- Fixed strip across the top of a laser cutter, between a front lid and a rear cover that both hinge beside it.
- Datum: machine middle (x), front face (y), floor (z).
- It lies on two steel beams, 40 wide, centred on y = 1008 and 1539, tops at z = 1113.5. Its upper face is at z = 1115, level with lid and cover.
- Hinge axes: y = 985 and 1562. The lid ends at y = 983.5; the cover starts at 1563.5.
- Hinge leaves lie on the panel, and their M5 screws go on into the beams: pairs 42 apart, at y = 1005 about x = ±232 and ±696, and at y = 1542 about x = 0 and ±700.
- Lid and cover are 1800 wide. Housing tops lie at z = 1095 from x = ±890 outward.
- The lid's two 750 N gas springs load its hinges.
- Two 130 W CO2 laser heads cut below, as far back as y = 1144; panel and lid are part of the enclosure. The lid's rear edge reaches down to z = 1093.5.
- 300 a year.

The hinge forces should go straight into the beams, so the panel is only clamped between leaf and beam and can be thin. The 1.5 mm between beam top and finished surface sets the sheet: DC01, laser-cut and folded.

It is a pan of 1800 x 576 mm, 573 mm wide inside. The beams measure 571 mm over their outer faces (y = 988 to 1559), so 1 mm on each side is left for paint and for the error of a welded frame; a pan of 574 mm would have none. That leaves 0.5 mm to each hinge axis and 2 mm to lid and cover. Flanges 19.5 mm deep on all four sides stiffen the edges and end 0.5 mm above the housing tops at z = 1095, which closes the ends; at 20 mm they would have no play there, and could hold the panel off its beams. Reliefs at the corners keep the four folds apart; the last two need a brake with a sectioned punch, which fits between the flanges already folded.

Fourteen 7 mm holes take the hinge screws, 19.5 mm from the long edges. They let a screw stand 1 mm off its place, where 5.5 mm holes would allow 0.25 mm. They also hold the panel, so it has no fastenings of its own. Between the beams, 491 mm of sheet is unsupported; it is a cover and not a shelf. It is powder-coated before assembly.

The gap to the lid opens straight up from the cutting area, and with a plain flange reflected laser light could get out. Between the housings, over a length of 1776 mm, the front flange therefore goes down 30 mm and ends in a lip folded 20 mm forward. The lip passes 7 mm under the lid's rear edge, which only rises as the lid opens. The 2 mm left open at each end let it in between the housings; they lie 88 mm outside the cutting field. The lip is folded before the four flanges.

CAD program (CadQuery, mm):

```python
"""Top panel, drawn face down: the origin is the middle of its upper face (y = 1273.5, z = 1115 in the machine), and +y points to the machine's front."""

import cadquery as cq

CLEAR = {3: 3.4, 4: 4.5, 5: 5.5, 6: 6.6, 8: 9, 16: 18}
SKIN = 1.5
BEND_R = 2  # inside the folds of pans and lid
MIDDLE = 900
PROUD = 20
HINGE_Y = 985
REAR_HINGE_Y = 1562
PANEL_GAP = 0.5  # from each hinge axis to the panel's edge; leaves 1 between flange and beam
HOUSING_PLAY = 0.5  # between the flanges and the housing tops
LIP_HALF, LIP_DEEP, LIP_REACH = 888, 30, 20  # half its length, to pass between the housings; its depth under the upper face; how far it reaches out from the panel's edge, 18 of it under the lid
LID_HINGES, COVER_HINGES = (-696, -232, 232, 696), (-700, 0, 700)
HINGE_PITCH, HINGE_REACH = 42, 20


def channel(length, width, deep, t=SKIN, r=BEND_R):
    """A plate on z = 0 with a flange folded up along each of its two edges parallel to x."""
    inside = (
        cq.Workplane("XY", origin=(0, 0, t))
        .box(length, width - 2 * t, deep, centered=(True, True, False))
        .edges("|X and <Z")
        .fillet(r)
    )
    return (
        cq.Workplane("XY")
        .box(length, width, deep, centered=(True, True, False))
        .edges("|X and <Z")
        .fillet(r + t)
        .cut(inside)
    )


def tray(w, h, deep, t=SKIN):
    """A pan on z = 0 with four flanges and a square relief at each corner."""
    end = 3 * t
    sides = channel(h - 2 * end, w, deep, t).rotate((0, 0, 0), (0, 0, 1), 90)
    return channel(w - 2 * end, h, deep, t).union(sides)


def hinge_holes(hinges):
    return [x + u for x in hinges for u in (-HINGE_PITCH / 2, HINGE_PITCH / 2)]


half = (REAR_HINGE_Y - HINGE_Y) / 2
front, deep = half - PANEL_GAP, PROUD - HOUSING_PLAY

# the front flange goes on into a lip under the lid, which keeps laser light in
bend_y, bend_z = front + BEND_R, LIP_DEEP - SKIN - BEND_R
lip = (
    cq.Workplane("YZ")
    .moveTo(front + LIP_REACH, LIP_DEEP)
    .lineTo(bend_y, LIP_DEEP)
    .tangentArcPoint((front - SKIN, bend_z), relative=False)
    .lineTo(front - SKIN, deep)
    .lineTo(front, deep)
    .lineTo(front, bend_z)
    .tangentArcPoint((bend_y, LIP_DEEP - SKIN), relative=False)
    .lineTo(front + LIP_REACH, LIP_DEEP - SKIN)
    .close()
    .extrude(LIP_HALF, both=True)
)

# the hinge holes are wider than usual, for the error of the welded beams
holes = (
    cq.Workplane("XY")
    .pushPoints(
        [(x, half - HINGE_REACH) for x in hinge_holes(LID_HINGES)]
        + [(x, HINGE_REACH - half) for x in hinge_holes(COVER_HINGES)]
    )
    .circle((CLEAR[5] + 1.5) / 2)
    .extrude(SKIN)
)

result = tray(2 * MIDDLE, 2 * front, deep).union(lip).cut(holes)
```
